This piece joins a prosthetic knee to the standard receiver under the thigh socket, and everything the wearer weighs goes through it. The datum is the plane of the dome's foot, at the coupling's centre.

Above the datum the coupling is fixed: a dome of 25 mm radius and an inverted square pyramid, 17.5 mm across at its top, 16 mm up, with flanks at 14°. Four M8 set screws press on the flanks 12 mm up, and the receiver tilts 7° each way.

Below lies a flat aluminium seat, 4 mm under the datum, with M4 threads 10.5 deep at 27 mm across the leg and 24 fore and aft. A shoulder stands 17.1 mm ahead of the centre, and a case wall 19 mm to one side.

Peak knee torque is 85 N m. The proof load brings 156 N m fore and aft, 56 N m sideways and 2.2 kN of thrust at the neck, all at once. We build five a year for indoor use.

The neck under the flanks decides the material. Root fillets of 3.1 mm leave it 13.3 mm square, with a section modulus of 13.3³/6 = 390 mm³. It bears about 215 MPa at 85 N m. At proof, both moments meet in one corner: 212 N m/390 mm³ plus thrust makes about 550 MPa.

Aluminium 7075 would yield there. 42CrMo4 hardened to 42 HRC yields near 1,150 MPa and resists the set screws' points. Titanium would also hold and save some 30 g, at a higher price. Nickel plating keeps rust off.

The dome is turned; the flanks and their fillets are milled before hardening. The base is 37 × 34 × 4 mm, which fills the seat between shoulder and case. Four countersunk M4 screws sit flush in it. They stand so close in that 10.2 mm clearances are cut into the dome's edge, to let heads and key down.

The part in FreeCAD (millimetres):

```python
"""Knee pyramid."""

import math
import FreeCAD as App
import Part
from FreeCAD import Vector


def polar(radius, angle, centre=(0, 0)):
    return centre[0] + radius * math.cos(math.radians(angle)), centre[1] + radius * math.sin(math.radians(angle))


DOME_R, DOME_D, DOME_FOOT, PYRAMID_TOP, PYRAMID_W, PYRAMID_D, FLANK, NECK_R = 25, 32, 0.7, 16, 17.5, 21, 14, 3.1
DOME_CENTRE = DOME_FOOT - math.sqrt(DOME_R**2 - DOME_D**2 / 4)
NECK_Z = DOME_CENTRE + math.sqrt(DOME_R**2 - PYRAMID_D**2 / 4)
PYRAMID_T = 4
PYRAMID_BASE = (37, 34)
PYRAMID_HOLES = (27, 24)


def holes(part, points, d, mouth, end, lead=0.0):
    """Holes from the level of their mouth down to that of their end, with a 45 degree lead-in or countersink."""
    down = Vector(0, 0, -1)
    for x, y in points:
        seat = Vector(x, y, mouth)
        part = part.cut(Part.makeCylinder(d / 2, mouth - end, seat, down))
        if lead:
            part = part.cut(Part.makeCone(d / 2 + lead, d / 2, lead, seat, down))
    return part


def corners(size):
    return [(i * size[0] / 2, j * size[1] / 2) for i in (-1, 1) for j in (-1, 1)]


PYRAMID_SCREWS = corners(PYRAMID_HOLES)


def flank_at(z):
    return PYRAMID_W / 2 - (PYRAMID_TOP - z) * math.tan(math.radians(FLANK))


def neck_centre():
    return flank_at(NECK_Z + NECK_R) + NECK_R / math.cos(math.radians(FLANK)), NECK_Z + NECK_R


def pyramid_side():
    """Two flanks with the fillets at their roots, which leave a neck of 13.3 mm."""
    centre, top = neck_centre(), PYRAMID_TOP + 1
    root, middle, flank = [polar(NECK_R, angle, centre) for angle in (270, 225 - FLANK / 2, 180 - FLANK)]

    def right(p):
        return Vector(p[0], -DOME_D, p[1])

    def left(p):
        return Vector(-p[0], -DOME_D, p[1])

    foot, shoulder, tip = (PYRAMID_D, 0), (PYRAMID_D, NECK_Z), (flank_at(top), top)
    edges = [
        Part.makeLine(right(foot), right(shoulder)),
        Part.makeLine(right(shoulder), right(root)),
        Part.Arc(right(root), right(middle), right(flank)).toShape(),
        Part.makeLine(right(flank), right(tip)),
        Part.makeLine(right(tip), left(tip)),
        Part.makeLine(left(tip), left(flank)),
        Part.Arc(left(flank), left(middle), left(root)).toShape(),
        Part.makeLine(left(root), left(shoulder)),
        Part.makeLine(left(shoulder), left(foot)),
        Part.makeLine(left(foot), right(foot)),
    ]
    return Part.Face(Part.Wire(edges))


def pyramid_head():
    """Dome and inverted pyramid of the standard prosthetic coupling, standing on z = 0."""
    neck = Vector(PYRAMID_D / 2, 0, NECK_Z)
    foot = Vector(DOME_D / 2, 0, DOME_FOOT)
    r = (PYRAMID_D + DOME_D) / 4
    middle = Vector(r, 0, DOME_CENTRE + math.sqrt(DOME_R**2 - r**2))
    outline = Part.makePolygon([
        neck,
        Vector(PYRAMID_D / 2, 0, PYRAMID_TOP),
        Vector(0, 0, PYRAMID_TOP),
        Vector(0, 0, 0),
        Vector(DOME_D / 2, 0, 0),
        foot,
    ])
    profile = Part.Face(Part.Wire(outline.Edges + [Part.Arc(foot, middle, neck).toShape()]))
    head = profile.revolve(Vector(0, 0, 0), Vector(0, 0, 1), 360)
    side = pyramid_side().extrude(Vector(0, 2 * DOME_D, 0))
    for angle in (0, 90):
        head = head.common(side.rotated(Vector(0, 0, 0), Vector(0, 0, 1), angle))
    return head.removeSplitter()


head = pyramid_head()
width, depth = PYRAMID_BASE
pyramid = Part.makeBox(width, depth, PYRAMID_T, Vector(-width / 2, -depth / 2, -PYRAMID_T))
pyramid = pyramid.makeFillet(3, [e for e in pyramid.Edges if abs(e.CenterOfMass.z + PYRAMID_T / 2) < 1e-6])
pyramid = pyramid.fuse(head).removeSplitter()
pyramid = holes(pyramid, PYRAMID_SCREWS, 10.2, NECK_Z, 0).removeSplitter()
pyramid = holes(pyramid, PYRAMID_SCREWS, 4.5, 0, -PYRAMID_T, 2.25).removeSplitter()

result = pyramid
Part.show(result)
```
